Two pumps and a flow meter hang under the plastic tank of a spraying drone. They need a common carrier, so that they can be piped up on the bench and fitted as one unit.

Datum: the tank's middle, x across the aircraft. The tank offers four M4 threads in line, at x = ±30 and ±135. They may lie off by 1% of their distance, and the tank grows much more with heat than metal does; it must not be strained. The outer two take shoulder screws of 5 mm, with shoulders 4 mm long.

The pumps, 390 g each, hang below at x = ±89, each by M3 screws at ±32 along x and ±18 across. The meter, 40 g, stands on top at x = 208, with M3 screws from below at ±10 across. Loads double in a hard climb. Leaks and wash water reach it. 400 a year.

Everything bolts to one plane, so a flat strip of 6061 will do: 3 mm thick, 50 mm wide and 371 mm long, cut by laser. Once tapped it is anodised, as leaks and wash water would pit bare metal round the steel screws. Pumps and meter at 2 g make sixteen newtons, which hardly load it.

The tank's movement decides the holes. At x = ±30 its threads can be off by 0.3 mm; round 6.5 mm holes allow that, and these screws clamp the plate through washers 12 mm across and 1.6 mm thick, since their 7 mm heads would hardly cover the holes. At ±135 the error is 1.35 mm and heat adds to it. There the holes are slots, 10.5 x 6.5 mm, in which the 5 mm shoulders can slide by 2.75 mm either way. A nylon washer of 0.8 mm under each head leaves 0.2 mm of the shoulder's length free, so that the plate neither jams nor rattles.

The pumps' eight holes are tapped M3 in the plate itself; 3 mm gives six turns of thread, and no nuts are needed above, under the tank. Four windows, 32 mm wide, take out metal that carries nothing.

The part in FreeCAD (millimetres):

```python
"""Pump plate."""

import FreeCAD as App
import Part
from FreeCAD import Vector

SIDES = (1, -1)
QUARTERS = ((1, 1), (-1, 1), (-1, -1), (1, -1))
CLEAR = {3: 3.4, 4: 4.5, 5: 5.5}  # clearance holes, ISO 273 medium
PUMP_SLOT = (10.5, 6.5)
WIDE_HOLE = 6.5
PUMP_X = 89
PUMP_SCREWS = (32, 18)
PUMP_PLATE_X = (-145, 226)
PUMP_PLATE_W = 50
PUMP_PLATE_T = 3
PUMP_PLATE_SCREWS = (-30, 30, -135, 135)
METER_X, METER_SCREWS = 208, 10


def oblong(w, h, corner, at=(0, 0)):
    """A block as thick as the plate, centred on a point, with rounded corners."""
    block = Part.makeBox(w, h, PUMP_PLATE_T, Vector(at[0] - w / 2, at[1] - h / 2, 0))
    upright = [e for e in block.Edges if e.BoundBox.ZLength > PUMP_PLATE_T / 2]
    return block.makeFillet(corner, upright)


def slot(w, h, x):
    """A round-ended slot along x, w long overall."""
    r = h / 2
    a = w / 2 - r
    wire = Part.Wire([
        Part.LineSegment(Vector(x - a, -r, 0), Vector(x + a, -r, 0)).toShape(),
        Part.Arc(Vector(x + a, -r, 0), Vector(x + a + r, 0, 0), Vector(x + a, r, 0)).toShape(),
        Part.LineSegment(Vector(x + a, r, 0), Vector(x - a, r, 0)).toShape(),
        Part.Arc(Vector(x - a, r, 0), Vector(x - a - r, 0, 0), Vector(x - a, -r, 0)).toShape(),
    ])
    return Part.Face(wire).extrude(Vector(0, 0, PUMP_PLATE_T))


def in_quarters(x, y):
    return [(a * x, b * y) for a, b in QUARTERS]


def holes_at(points, d):
    return [Part.makeCylinder(d / 2, PUMP_PLATE_T, Vector(x, y, 0)) for x, y in points]


def pump_screws():
    return [(side * PUMP_X + x, y) for side in SIDES for x, y in in_quarters(*PUMP_SCREWS)]


def pump_plate_blank():
    """The plate without its tapped holes; y = 0 on its middle line."""
    plate = oblong(PUMP_PLATE_X[1] - PUMP_PLATE_X[0], PUMP_PLATE_W, 6, at=(sum(PUMP_PLATE_X) / 2, 0))
    cuts = [oblong(length, 32, 8, at=(x, 0))
            for x, length in ((-PUMP_X, 52), (0, 40), (PUMP_X, 52), (166, 44))]
    cuts += holes_at([(x, 0) for x in PUMP_PLATE_SCREWS[:2]], WIDE_HOLE)
    cuts += [slot(*PUMP_SLOT, x) for x in PUMP_PLATE_SCREWS[2:]]
    cuts += holes_at([(METER_X, side * METER_SCREWS) for side in SIDES], CLEAR[3])
    return plate.cut(cuts)


result = pump_plate_blank().cut(holes_at(pump_screws(), 3))
Part.show(result)
```
